- Closes the underside of a trimmer's line head. It holds a spring that keeps the line carrier locked, and unscrews by hand to change the spool.
- Datum: the shoulder on the central bolt; depths downward from it.
- Bolt: M8 left-hand thread from 0 to 17.5.
- Spring: 22 mm outside, 18.8 mm inside; its lower end must sit at depth 16, where it pushes with about 23 N.
- Line carrier: underside at depth 5.5. It is pulled down 4.5 mm to feed line and must stop there. Its outer skirt leaves a space 111 mm wide round the knob.
- The machine is set down on this part: 70 N.
- Turns at 5,500 rpm and rubs on soil and stones.
- 40,000 a year; the works has no unscrewing moulds.

The knob is a shallow cup with a threaded hub, moulded in PA6-GF30, which wears slowly and does not rust. With no unscrewing mould, the hub is moulded with a plain hole and its M8 left-hand thread is tapped.

The 16 mm hub reaches up to the bolt's shoulder, which fixes the knob's height however hard it is tightened. The hub also centres the spring, with 1.4 mm of room all round.

The cup's floor is at depth 16 inside and 18.5 outside, so 2.5 mm of plastic faces the ground and the bolt's end stays 1 mm inside. The cup's rim is at depth 10. That is just where the carrier arrives after 4.5 mm, so the rim is its stop.

The cup is 52 mm across, with twelve ribs for the fingers. Its sides slope 3 degrees to leave the mould, and its lower edge is rounded by 3 mm to slide over the ground.

The model, in CadQuery:

```python
"""Knob. z runs upward; the bolt's shoulder, the brief's depth 0, is at z = -70.5."""

from math import radians, tan
import cadquery as cq

head_rim = -74
arbor_step = -70.5
knob_foot = -89
feed_lift = 4.5

machined = True

rim = head_rim - 2 - feed_lift
floor = knob_foot + 2.5

# Cup and central post, with drafted walls
body = (
    cq.Workplane("XZ")
    .polyline(
        [
            (0, knob_foot),
            (52 / 2 - (rim - knob_foot) * tan(radians(3)), knob_foot),
            (52 / 2, rim),
            (47 / 2, rim),
            (47 / 2 - (rim - floor) * tan(radians(3)), floor),
            (16 / 2 - (floor - (knob_foot + 2)) * tan(radians(1)), floor),
            (16 / 2 - (arbor_step - (knob_foot + 2)) * tan(radians(1)), arbor_step),
            (0, arbor_step),
        ]
    )
    .close()
    .revolve(360, (0, 0), (0, 1))
    .faces("<Z")
    .edges()
    .fillet(3)
)

# Grip ribs, 3 x 3 with corners of radius 1, narrowing from the rim towards the foot
rib = (
    cq.Workplane("YX", origin=(26, 0, rim))
    .rect(1, 1)
    .offset2D(1)
    .extrude(rim - (knob_foot + 4), taper=2)
)
for k in range(12):
    body = body.union(rib.rotate((0, 0, 0), (0, 0, 1), 360 * k / 12))

bore = cq.Workplane("YX", origin=(0, 0, arbor_step))
if machined:
    bore = bore.circle(8 / 2).extrude(arbor_step - knob_foot)  # M8 left-hand
else:
    bore = bore.circle(6.6 / 2).extrude(arbor_step - knob_foot, taper=0.6)

result = body.cut(bore)
```
